This is the outer half of a downhill pedal's platform, which closes round a rolling cleat latch. From the latch centre, x runs outboard, y fore and aft, z up from the spindle axis.

**Must accept**
- Inboard half at x = 0, with 6.42 mm spigots 1.5 mm long at (y, z) = (37.6, 2.5) and (-37.6, -2.5); M4 screws through them reach x = 8.
- Ball bearing 6 x 13 x 5 from x = 23, carrying 785 N and locating the platform both ways along the spindle.
- A cap with M14 x 0.75 thread that clamps the bearing's outer ring; its face stands at x = 36.4 and must be shielded from rocks.
- Sleeve bush 12 x 13 x 4 with 17 x 0.5 flange from x = 16.5, and a 12 x 1 O-ring behind it.
- The latch's sleeve, 11.94 mm thick and ending at x = 22.15, and the spindle, 7.5 mm thick from x = 20 to the bearing.
- Each face: four M4 x 8 grip screws, and a slide-in pad on 2.8 mm beads at y = ±8.8, z = ±4.8. The pad slides on from the latch's side, and its two tabs sit in the hub from x = 17 to 20, at y = ±6 to ±8.8.

**Room**
- Latch sweep 20.3 mm radius; cleat space to y = ±30.
- At most 110 mm long and 22 mm thick.
- 20,000 a year.

The bearing must hold the platform in both directions, so its outer ring needs a shoulder on one side and the cap on the other. I bore a 13 mm seat from the outboard end to a shoulder at 23 mm, with a 10.5 mm hole through it for the spindle. The M14 x 0.75 thread behind the seat leaves 1 mm of hub wall above and below, in a hub 16 mm thick.

The cap sits in a flared notch. The platform's side stands about 2 mm beyond the cap's face on both sides of it and takes the knocks.

At the joint, 6.5 mm recesses receive the spigots, and the M4 threads behind them are blind, so no mud enters from outside.

The half is cut from a 6061-T6 extrusion whose section repeats after half a turn, so both faces grip alike. Milling opens the window to 33.3 mm fore and aft; boring, tapping and anodising follow.

CAD program (CadQuery, mm):

```python
"""Outboard body."""

import cadquery as cq
from math import cos, radians, sin, sqrt, tan

LEAD_IN = 0.3
DECK_Z, DECK_RISE = 7.7, 2.5  # height at the spindle, and degrees by which the concave deck rises
RAMP_Y, NOSE_Y, RAMP_R, NOSE_R = 39.1, 49.4, 2.5, 2
RIB_Y, RIB_PITCH, RIB_W, RIB_H, RIB_GAP_DEPTH = 23.2, 4.6, 2.8, 0.5, 0.4
GROOVE_Y, GROOVE_PITCH, GROOVE_W, GROOVE_DEPTH = 21.2, 5.2, 3.6, 0.9
FLANK = 0.6  # run of a rib's flank for each mm of its height
HUB_Z = 8
HUB_CROWN_R, HUB_EDGE_R, PAD_BED_W = 15, 0.4, 18
KEYHOLE_Y, KEYHOLE_Z, KEYHOLE_D = 8.8, 4.8, 2.8
OPENING = [(33, 6.3, 1), (14.4, 5.2, 3), (10.6, 0, 3.5), (15.2, -5.7, 4), (33, 0.3, 1.5)]
SIDE_X, SIDE_R = 39, 120
HUB_X, OUTBOARD_X = 17, 34.8
NOTCH_Y, NOTCH_ANGLE, NOTCH_R, NOTCH_EDGE_R = 7.6, 38, 4.5, 3
FACET_CENTRE, FACET_R, FACET_Z, FACET_ANGLE = (-85.5, 25), 130, 9, 24  # a cone about an upright axis, with its radius at that height
LIP_Y, LIP_ANGLE, RAIL_ANGLE = 10.9, 11, 10
WINDOW_X, WINDOW_Y, WINDOW_R = 24, 33.3, 3.5
REBATE_W, REBATE_Y, REBATE_DEPTH, REBATE_LEVEL_Y = 3.6, 39, 1.3, 30  # its floor follows the deck, then runs level
PIN_D = 4
PINS = [(7.9, 42.6), (23.7, 42.6), (7.2, -36.3), (23.7, -36.3)]  # x, y on one face of one half
M4_DRILL_D, PIN_TAP_DEPTH, PIN_DRILL_DEPTH = 3.3, 6.4, 7.5
SCREW_Y = 37.6
SCREW_Z = 2.5
SCREW_D = 4
SCREW_TAP_DEPTH = 9.5
SCREW_DRILL_DEPTH = 12
SPIGOT_D = 6.5
SPIGOT_SEAT_L = 2
LINER_D = 13
LINER_L = 4
LINER_FLANGE_L = 0.5
GLAND_D = 13.6
GLAND_L = 1.3
GLAND_X = HUB_X - LINER_FLANGE_L + LINER_L
POCKET_D, POCKET_X, WEB_BORE = 12.3, 22.3, 10.5
BEARING_X = 23  # the ball bearing's shoulder
BEARING_D = 13
BEARING_L = 5
NUT_X = BEARING_X + BEARING_L
CAP_D = 14
CAP_DRILL_D = 13.25
CAP_TAP_X = 29.2
TAB_L, TAB_Y, TAB_R = 3, 6, 1  # two tabs sit in the hub's shoulders, shut in by the flange of the sleeve's bush
HALF_TURN = (0, 180)  # degrees about X, from one face to the other
REACH = 12  # from the middle plane to beyond either face


def deck(y):
    """Height of the platform's face."""
    return DECK_Z + abs(y) * tan(radians(DECK_RISE))


def rebate_floor(y):
    return deck(min(abs(y), REBATE_LEVEL_Y)) - REBATE_DEPTH


def polar(r, angle):
    return r * cos(radians(angle)), r * sin(radians(angle))


def turn(shape, angle):
    return shape.rotate((0, 0, 0), (1, 0, 0), angle)


def rounded(corners):
    """A face from corners (x, y) or (x, y, radius)."""
    face = cq.Sketch().polygon([c[:2] for c in corners + corners[:1]])
    for x, y, r in (c for c in corners if len(c) == 3):
        face = face.reset().vertices(cq.NearestToPointSelector((x, y, 0))).fillet(r)
    return face.reset()


def bore(d, x0, x1, y=0, z=0):
    return cq.Workplane("YZ", origin=(x0, y, z)).circle(d / 2).extrude(x1 - x0)


def body_section():
    """The extruded section of both halves: ramp, grooves, pad bed and ribs on each face, and two openings."""
    top = [(-NOSE_Y, -deck(NOSE_Y), NOSE_R), (-RAMP_Y, deck(RAMP_Y), RAMP_R)]
    run = FLANK * GROOVE_DEPTH
    for y in (GROOVE_Y + GROOVE_PITCH, GROOVE_Y):
        steps = [(y + GROOVE_W, 0), (y + GROOVE_W - run, GROOVE_DEPTH), (y + run, GROOVE_DEPTH), (y, 0)]
        top += [(-u, deck(u) - down) for u, down in steps]
    top += [(-PAD_BED_W / 2, deck(PAD_BED_W / 2)), (-PAD_BED_W / 2, KEYHOLE_Z), (PAD_BED_W / 2, KEYHOLE_Z), (PAD_BED_W / 2, deck(PAD_BED_W / 2))]
    for i in range(3):
        y, before, after = RIB_Y + i * RIB_PITCH, -RIB_GAP_DEPTH * (i > 0), -RIB_GAP_DEPTH * (i < 2)
        steps = [(y + FLANK * before, before), (y + FLANK * RIB_H, RIB_H), (y + RIB_W - FLANK * RIB_H, RIB_H), (y + RIB_W - FLANK * after, after)]
        top += [(u, deck(u) + up) for u, up in steps]
    outline = rounded(top + [(-c[0], -c[1], *c[2:]) for c in top])
    section = cq.Workplane("YZ").placeSketch(outline).extrude(SIDE_X)

    crown_edge_z = HUB_Z - HUB_CROWN_R + sqrt(HUB_CROWN_R**2 - KEYHOLE_Y**2)
    crown = (
        cq.Workplane("YZ")
        .moveTo(-KEYHOLE_Y, 0)
        .lineTo(-KEYHOLE_Y, crown_edge_z)
        .threePointArc((0, HUB_Z), (KEYHOLE_Y, crown_edge_z))
        .lineTo(KEYHOLE_Y, 0)
        .close()
        .extrude(SIDE_X)
    )
    opening = cq.Workplane("YZ").placeSketch(rounded(OPENING)).extrude(SIDE_X)
    for angle in HALF_TURN:
        section = section.union(turn(crown, angle)).cut(turn(opening, angle))
    keyholes = cq.Workplane("YZ").rarray(2 * KEYHOLE_Y, 2 * KEYHOLE_Z, 2, 2).circle(KEYHOLE_D / 2).extrude(SIDE_X)
    return (
        section.cut(keyholes)
        .edges("|X")
        .filter(lambda e: KEYHOLE_Y - KEYHOLE_D / 2 < abs(e.Center().y) < KEYHOLE_Y and abs(e.Center().z) > KEYHOLE_Z)
        .fillet(HUB_EDGE_R)
    )


def side_outline():
    """Plan of a half: a long arc, notched round the end cap."""
    dy, dx = polar(10, NOTCH_ANGLE)
    mouth = [(OUTBOARD_X + dx, NOTCH_Y + dy), (OUTBOARD_X, NOTCH_Y, NOTCH_R)]
    notch = rounded(mouth + [(x, -y, *r) for x, y, *r in mouth[::-1]])
    return (
        cq.Workplane("XY", origin=(SIDE_X - SIDE_R, 0, -REACH))
        .circle(SIDE_R)
        .extrude(2 * REACH)
        .cut(cq.Workplane("XY", origin=(0, 0, -REACH)).placeSketch(notch).extrude(2 * REACH))
        .edges("|Z")
        .edges(">X")
        .fillet(NOTCH_EDGE_R)
    )


def window_corners(wider, far):
    """One side of a window from the hub's lip to the seam; wider moves its rail outward, far is its cross bar."""
    lip, rail = tan(radians(LIP_ANGLE)), tan(radians(RAIL_ANGLE))
    x = (WINDOW_X + wider + rail * (WINDOW_Y - LIP_Y + lip * HUB_X)) / (1 + rail * lip)
    return [(HUB_X, LIP_Y), (x, LIP_Y + lip * (x - HUB_X), WINDOW_R), (WINDOW_X + wider + rail * (WINDOW_Y - far), far, WINDOW_R), (-1, far)]


def window_outline(wider=0, far=WINDOW_Y):
    """The opening in a half; wider and far give the rebate, which reaches into the cross bar opposite the ramp."""
    return rounded([(x, -y, *r) for x, y, *r in window_corners(wider, WINDOW_Y)[::-1]] + window_corners(wider, far))


def tab_pockets():
    """Cut into the shoulders of one face of a hub, and open toward the latch."""
    return (
        cq.Workplane("XY", origin=(HUB_X, 0, KEYHOLE_Z))
        .rarray(1, TAB_Y + KEYHOLE_Y, 1, 2)
        .rect(2 * TAB_L, KEYHOLE_Y - TAB_Y)
        .extrude(HUB_Z)
        .edges("|Z")
        .fillet(TAB_R)
    )


def body_half():
    """What both halves share, drawn on the outboard side."""
    floor = [(y, rebate_floor(y)) for y in (-NOSE_Y, -REBATE_LEVEL_Y, 0, REBATE_LEVEL_Y, NOSE_Y)]
    above_floor = cq.Workplane("YZ", origin=(-SIDE_X, 0, 0)).polyline(floor + [(0, NOSE_Y)]).close().extrude(2 * SIDE_X)
    rebate = cq.Workplane("XY").placeSketch(window_outline(REBATE_W, REBATE_Y)).extrude(NOSE_Y / 2).intersect(above_floor)

    flare = tan(radians(FACET_ANGLE))
    cone = cq.Solid.makeCone(FACET_R + (FACET_Z + REACH) * flare, FACET_R + (FACET_Z - REACH) * flare, 2 * REACH)
    facet = cq.Workplane(obj=cone).rotate((0, 0, 0), (0, 0, 1), 180).translate((*FACET_CENTRE, -REACH))

    window = cq.Workplane("XY", origin=(0, 0, -REACH)).placeSketch(window_outline()).extrude(2 * REACH)
    liner_seat = (
        cq.Workplane("XY")
        .polyline([(HUB_X, 0), (GLAND_X, 0), (GLAND_X, LINER_D / 2), (HUB_X + LEAD_IN, LINER_D / 2), (HUB_X, LINER_D / 2 + LEAD_IN)])
        .close()
        .revolve(360, (0, 0, 0), (1, 0, 0))
    )
    half = (
        body_section()
        .intersect(side_outline())
        .cut(window)
        .cut(liner_seat)
        .cut(bore(GLAND_D, GLAND_X, GLAND_X + GLAND_L))
        .cut(bore(POCKET_D, GLAND_X, POCKET_X))
        .cut(bore(WEB_BORE, 0, SIDE_X))
    )
    for angle in HALF_TURN:
        half = half.intersect(turn(facet, angle)).cut(turn(rebate, angle))
        for d, depth in ((M4_DRILL_D, PIN_DRILL_DEPTH), (PIN_D, PIN_TAP_DEPTH)):
            for x, y in PINS:
                pin_hole = cq.Workplane("XY", origin=(x, y, deck(y) - depth)).circle(d / 2).extrude(REACH)
                half = half.cut(turn(pin_hole, angle))
        half = half.cut(turn(tab_pockets(), angle))
    return half


body = (
    body_half()
    .cut(bore(BEARING_D, BEARING_X, SIDE_X))
    .cut(bore(CAP_DRILL_D, NUT_X, SIDE_X))
    .cut(bore(CAP_D, CAP_TAP_X, SIDE_X))
)
for angle in HALF_TURN:
    for d, depth in ((M4_DRILL_D, SCREW_DRILL_DEPTH), (SCREW_D, SCREW_TAP_DEPTH), (SPIGOT_D, SPIGOT_SEAT_L)):
        body = body.cut(turn(bore(d, 0, depth, SCREW_Y, SCREW_Z), angle))

result = body
```
